- One of two blades on a drone's rotor that turns anticlockwise seen from above.
- It pivots on a vertical 5 mm shoulder screw, 28 mm from the rotor's axis, and swings out by itself.
- Low-friction washers of 12 mm lie above and below it, 6.9 mm apart.
- Both blades together lift 41 N at 4,500 rpm. The motor gives 0.6 N·m continuously and 1.1 at peak. Hover is at 3,000 to 3,310 rpm.
- The closest rotor's axis is 644 mm away at blade height; keep 100 mm between the discs.
- Used outdoors, in drizzle and dust.
- 2,400 a year of this hand, in matched weights.

A twisted, tapering blade in these numbers, with repeatable weight, calls for moulding. Glass-filled nylon gives a stiff, tough blade.

The tip lies 238.5 mm from the pivot, so the disc is 533 mm across and about 110 mm stay free to the closest neighbour. The twist falls from 22 to 6 degrees and keeps the pitch near 178 mm along the span. The chord is widest, about 48 mm, near the inner third and narrows to 9 mm. The section is bowed by 3% for lift, and its trailing edge stays 0.6 mm thick so that the mould fills.

The blade weighs about 27 g, centred 0.115 m from the rotor's axis. At 4,500 rpm it pulls 0.027 × 0.115 × 471² = 690 N. Across the pivot hole, 8.8 × 6.9 mm carries that at 11.4 MPa. Lift adds bending in the shank, where I estimate 39 MPa in all, to be tested. Two slots from below core out the thick shank.

The part in CadQuery (millimetres):

```python
"""Blade."""

from math import radians, tan
import cadquery as cq

DRAFT = 1
HUB_PAD = 1.5
PIVOT_D = 5
PIVOT_L = 12
LINK_T = 1.5
BLADE_WASHER = 0.5
BLADE_SPRING = 1.1
BLADE_BOSS = 14
BLADE_H = PIVOT_L - HUB_PAD - BLADE_SPRING - LINK_T - 2 * BLADE_WASHER
BLADE_NOSE, BLADE_TAIL, BLADE_PARTING = 0.1, 0.6, -0.6  # the parting's land on the round nose, and the thinnest trailing edge that fills
BLADE_ARCH = 0.03  # share of the chord by which the section is bowed up, so that its face is hollow
BLADE_SECTION = ((0, 0, 0), (0.012, 0.2, 0.12), (0.05, 0.39, 0.21), (0.15, 0.66, 0.24), (0.35, 0.83, 0.17), (0.65, 0.62, 0.06), (0.92, 0.27, 0.03), (1, 0, 0))
BLADE_SPAN = [(*station, BLADE_NOSE, BLADE_TAIL, BLADE_ARCH) for station in ((40, 16, -27, 2.4, 22, 4.6), (55, 17.5, -28, 2.4, 19, 4.2), (78, 18, -27, 2, 15, 3.6), (112, 16, -25, 1.5, 11.5, 3),
                                                                             (150, 13, -21, 0.5, 9, 2.5), (188, 9, -17, -0.5, 7.5, 2.1), (218, 4, -14, -1.5, 6.5, 1.7), (238.5, -3, -12, -2, 6, 1.3))]
BLADE_SHANK = [(1, 6.5, -6.5, BLADE_PARTING, 0, 6.4, 5.2, 5.2, 0), (10, 7, -8.5, -0.4, 3, 6.4, 4.6, 4.6, 0), (19, 10, -15, 0.9, 14.5, 6.2, 2.5, 2.6, 0), (30, 14, -24, 2, 21.5, 5, 0.7, 0.9, BLADE_ARCH / 2), BLADE_SPAN[0]]
SHANK_SLOTS, SHANK_SLOT_X, SHANK_SLOT = [(2.5, 0.5), (-2.5, -0.6)], 15, (17, 1.6)  # core the shank out from below: place across it, and height of the roof


def underside(x, y, z):
    """Looks down from height z; y is mirrored."""
    return cq.Workplane(cq.Plane(origin=(x, y, z), xDir=(1, 0, 0), normal=(0, 0, -1)))


def on_chord(share, lead, trail, high, pitch, arch):
    """A point of a section's bowed chord."""
    back = share * (lead - trail)
    return lead - back, high - back * tan(radians(pitch)) + 4 * arch * back * (1 - share)


def aerofoil(x, lead, trail, high, pitch, thick, nose, tail, arch):
    """A cambered section with a round nose. Toward the boss its lands grow, and its belly flattens."""
    def point(share, side, full):
        y, z = on_chord(share, lead, trail, high, pitch, arch)
        return y, z + side * ((nose + share * (tail - nose)) / 2 + full * (thick - (nose + tail) / 2))
    belly = 1 - nose / thick
    back = [point(share, 1, above + (1 - belly) * below) for share, above, below in BLADE_SECTION]
    face = [point(share, -1, belly * below) for share, above, below in BLADE_SECTION]
    return (
        cq.Workplane("YZ", origin=(x, 0, 0))
        .spline(back)
        .lineTo(*face[-1])
        .spline(face[::-1])
        .close()
        .val()
    )


def shank_slots():
    slots = cq.Workplane("XY")
    for y, roof in SHANK_SLOTS:
        slots = slots.union(underside(SHANK_SLOT_X, y, roof).slot2D(*SHANK_SLOT).extrude(BLADE_H, taper=-DRAFT))
    return slots


def make_blade():
    """For the rotors that turn anticlockwise seen from above. The shank bears 21 MPa in hover and 39 at full speed."""
    shank, span = (
        cq.Workplane(obj=cq.Solid.makeLoft([aerofoil(*station) for station in stations]))
        for stations in (BLADE_SHANK, BLADE_SPAN)
    )
    upper_boss = (
        cq.Workplane("XY", origin=(0, 0, BLADE_PARTING))
        .circle(BLADE_BOSS / 2)
        .extrude(BLADE_H / 2 - BLADE_PARTING, taper=DRAFT)
    )
    lower_boss = (
        underside(0, 0, BLADE_PARTING)
        .circle(BLADE_BOSS / 2)
        .extrude(BLADE_H / 2 + BLADE_PARTING, taper=DRAFT)
    )
    return (
        shank.union(span)
        .union(upper_boss)
        .union(lower_boss)
        .cut(cq.Workplane("XY").cylinder(BLADE_H, (PIVOT_D + 0.2) / 2))
        .cut(shank_slots())
    )


result = make_blade()
```
